A 5 kW RF generator needs a link between its low-pass filter and the coaxial line to its output socket, carrying 10 A rms at 500 V and 13.56 MHz. The line is horizontal and ends in a flat face 8 mm across with an M4 thread on its axis; the filter board lies level above it, with its underside 61.4 mm over that axis, is 1.6 mm thick and will be slotted to suit directly above the line's end face. An earthed metal body stands 6 mm behind that face, and an earthed floor lies 26 mm below the axis. The link is brought up from below after board and line are fixed; 600 a year are wanted.

Because the slot lies straight above the line's end face, the link can be a flat strip with no bend. It is laser cut from 1 mm copper, 12 mm wide and 71 mm long, and silver plated. At 13.56 MHz the current stays in the outer 0.02 mm, so width matters more than thickness; at 10 A the strip loses about 0.2 W.

A 4.5 mm hole, 6 mm from the lower end, takes the M4 screw and leaves 3.75 mm of copper round it. Its 0.25 mm of play on each side lets the strip find its place in the slot before the screw is tightened, so the solder joint is not made under strain.

The top stands 2 mm above the board for the solder. The lower end stops 20 mm above the earthed floor, and the strip keeps the full 6 mm from the body behind it, ample for a peak of 707 V.

CAD program (build123d, mm):

```python
"""Output strap. The origin lies on the line's axis, in its end face; Y points up and Z toward the line.

RF_Z, PLATE_Z and FILTER_Z are heights over the generator's underside.
"""

from build123d import *

CLEAR = {3: 3.4, 4: 4.5, 5: 5.5, 6: 6.6}
PCB, STANDOFF = 1.6, 10
RF_Z = 38
PLATE_Z = 111
STRAP_W = 12
STRAP_T = 1
FILTER_Z = PLATE_Z - STANDOFF - PCB


def block(xs, ys, zs, mode=Mode.ADD):
    with Locations((sum(xs) / 2, sum(ys) / 2, sum(zs) / 2)):
        Box(*[abs(b - a) for a, b in (xs, ys, zs)], mode=mode)


def holes(places, d, depth=9):
    with Locations(*places):
        Cylinder(d / 2, depth, align=(Align.CENTER, Align.CENTER, Align.MAX), mode=Mode.SUBTRACT)


with BuildPart() as strap:
    block((-STRAP_W / 2, STRAP_W / 2), (-STRAP_W / 2, FILTER_Z + PCB + 2 - RF_Z), (-STRAP_T, 0))
    holes([Location()], CLEAR[4])

result = strap.part
```
